A toy screwdriver has a hollow ABS handle, open at the rear. This part closes it.

The handle ends in a flat ring, 39 mm outside and 34.2 mm inside. A child's palm pushes on the part, so it must be smooth and blunt, and it must never come off in use. The seam should look intended, as the two mouldings will not match perfectly.

It may add up to 40 mm to the tool's length. It has to centre itself on the handle. Joining may take one short bench operation, with no glue to dry and no added fastener. 100,000 a year.

The joint decides the material: ABS, like the handle, so that the two can be welded ultrasonically in one short operation.

A ridge runs round the seam face, 0.8 mm wide at its base, 0.2 mm at its tip and 0.3 mm high. It sits over the middle of the handle's 2.4 mm wall. The weld's energy gathers there and melts it first.

Inside the ridge a spigot, 3 mm long and 1.2 mm thick, centres the cap. Its 33.9 mm diameter leaves 0.15 mm all round in the handle.

The outside is a dome 17 mm high for the palm, with a 2.4 mm wall at the crown. It comes down to a short band at 39 mm, flush with the handle. A 0.3 mm chamfer at the seam turns any mismatch into a neat groove. The cavity forms the dome; the core forms its inside and the spigot.

The part in CadQuery (millimetres):

```python
"""Driver cap. The dome that closes the handle; its seam is at z = 0."""

import math

import cadquery as cq

BULB_D = 39
CAP_H, CAP_BAND = 17, 1.8
DRIVER_WALL = 2.4  # hollow handle
SPIGOT_L, SPIGOT_T, SPIGOT_PLAY = 3, 1.2, 0.15  # step joint under the cap
RIDGE_H, RIDGE_W, RIDGE_TIP = 0.3, 0.8, 0.2  # energy director for the ultrasonic weld
SEAM_CHAMFER = 0.3


def dome_mid(top, end):
    """Midpoint of the arc that leaves (0, top) level and runs down to end."""
    x, drop = end[0], top - end[1]
    radius = (x**2 + drop**2) / (2 * drop)
    half = math.atan2(drop, x)
    return radius * math.sin(half), top - radius * (1 - math.cos(half))


outer = BULB_D / 2
spigot, ridge = outer - DRIVER_WALL - SPIGOT_PLAY, outer - DRIVER_WALL / 2
dome_end = (outer - 0.03, CAP_BAND)
lining_top = CAP_H - DRIVER_WALL
lining_end = (spigot - SPIGOT_T - 0.1, SEAM_CHAMFER)

result = (
    cq.Workplane("XZ")
    .moveTo(0, CAP_H)
    .threePointArc(dome_mid(CAP_H, dome_end), dome_end)
    .lineTo(outer, SEAM_CHAMFER)
    .lineTo(outer - SEAM_CHAMFER, 0)
    .lineTo(ridge + RIDGE_W / 2, 0)
    .lineTo(ridge + RIDGE_TIP / 2, -RIDGE_H)
    .lineTo(ridge - RIDGE_TIP / 2, -RIDGE_H)
    .lineTo(ridge - RIDGE_W / 2, 0)
    .lineTo(spigot, 0)
    .lineTo(spigot - 0.05, 0.4 - SPIGOT_L)
    .lineTo(spigot - 0.3, -SPIGOT_L)
    .lineTo(spigot - SPIGOT_T, -SPIGOT_L)
    .lineTo(*lining_end)
    .threePointArc(dome_mid(lining_top, lining_end), (0, lining_top))
    .close()
    .revolve(360, (0, 0, 0), (0, 1, 0))
)
```
